This is the right side of a vacuum chamber for plasma etching, 500 x 500 x 600 (high) inside. 12 a year.

- It closes the space between front flange and rear wall, 478, and between floor and roof, 600. Positions below run back from the flange, then up from the floor.
- Outside air presses on it with 0.1 MPa. Inside are CF4 and oxygen plasma. It must be vacuum-tight.
- Three port stubs, each 35 long with its flange face 30 outside the wall: outside 44, bore 38 at (228, 300) and (383, 100); outside 56, bore 50 at (84, 510).
- Fixed to its outside: a hinge pad from 0 to 55 back and 160 to 440 up, a 16 mm earth boss at (468, 50), and cooling pipe at 313 and 443 back.
- The pad carries a 105 kg door: 450 N m when open.
- Hose clips, with M4 x 10 screws through 3 mm: (253, 26), (403, 26), (223, 433), (275, 280), (275, 160).

Air pressure sets the thickness. Reckoned as a 500 x 600 plate held at its edges, the wall sees 0.38 x 0.1013 x 500² / 15² = 43 MPa at 15 thick. At 6 thick it would see 267 MPa, beyond the yield of 304, and the ribs to cure that would stand where pipe, ports and hinge pad belong.

I mill it from 304 plate, which welds to the rest of the chamber and needs no coating that the plasma could strip. The outline is a plain 478 x 600, so all four edges butt against their neighbours.

Each port is a bore with a seat 5 deep from outside. The seat centres the stub for welding, and the 10 of wall left behind it is a shoulder that sets how far the flange stands out.

The five M4 holes for the clips are blind, 9 deep. The screws need 7, and 6 of solid wall stays between each hole and the vacuum.

CAD program (build123d, mm):

```python
"""Right wall. The origin is on its inner face, 228 behind the flange and 300 above the floor; x runs back, y up and z outward."""

from build123d import *

ORIGIN = Location()
RIGHT = Rot(90, 90, 0)


def within(at, places):
    """The places as the piece that stands at `at` sees them."""
    return [at.inverse() * place for place in places]


def middle(span):
    return (span[0] + span[1]) / 2


def length(span):
    return span[1] - span[0]


KF = {40: (55, 41.2, 44, 38), 50: (75, 52.2, 56, 50)}  # ISO 2861 flange: outside, recess, tube, bore
THICK = 3
CHAMBER_W, CHAMBER_D, CHAMBER_H = 500, 500, 600
WALL = 15
AXIS_X, FACE_Y, AXIS_Z = 662, 15, 1290
AXIS_Y = FACE_Y + CHAMBER_D / 2
CENTRE = Pos(AXIS_X, AXIS_Y, AXIS_Z)
RIGHT_WALL = CENTRE * RIGHT * Pos(0, 0, CHAMBER_W / 2)
FLANGE_T = 22
SIDE_CLIPS = [RIGHT_WALL * Pos(x, y, WALL) * Rot(0, 0, turn) for x, y, turn in ((25, -287, 90), (175, -287, 90), (-5, 120, 90), (60, -20, 180), (60, -140, 180))]
STUB_OUT, STUB_SEAT = 30, 5


def port(wall, x, y, turn):
    return wall * Pos(x, y, WALL + STUB_OUT) * Rot(0, 0, turn)


SPARE_PORT, PROBE_PORT, VENT_PORT = port(RIGHT_WALL, -144, 210, 0), port(RIGHT_WALL, 0, 0, 90), port(RIGHT_WALL, 155, -200, 90)
CLIP_HOLE = Pos(13, 0, THICK)
CUT = Mode.SUBTRACT
HANGING = (Align.CENTER, Align.CENTER, Align.MAX)


def about(size):
    return (-size / 2, size / 2)


def block(xs, ys, zs, at=ORIGIN, mode=Mode.ADD):
    with Locations(at * Pos(middle(xs), middle(ys), middle(zs))):
        Box(abs(length(xs)), abs(length(ys)), abs(length(zs)), mode=mode)


def drill(places, d, depth):
    """Holes from each place down its own z axis."""
    with Locations(*places):
        Cylinder(d / 2, depth, align=HANGING, mode=CUT)


WALL_Y = (FLANGE_T - CHAMBER_D / 2, CHAMBER_D / 2)  # from the flange's back to the rear wall


def stub_seats(at, ports, size):
    drill(within(at, ports), KF[size][2], STUB_OUT + STUB_SEAT)
    drill(within(at, ports), KF[size][3], STUB_OUT + WALL)


with BuildPart() as wall:
    block(WALL_Y, about(CHAMBER_H), (0, WALL))
    stub_seats(RIGHT_WALL, [PROBE_PORT, VENT_PORT], 40)
    stub_seats(RIGHT_WALL, [SPARE_PORT], 50)
    drill(within(RIGHT_WALL, [at * CLIP_HOLE for at in SIDE_CLIPS]), 4, THICK + 9)

result = wall.part
```
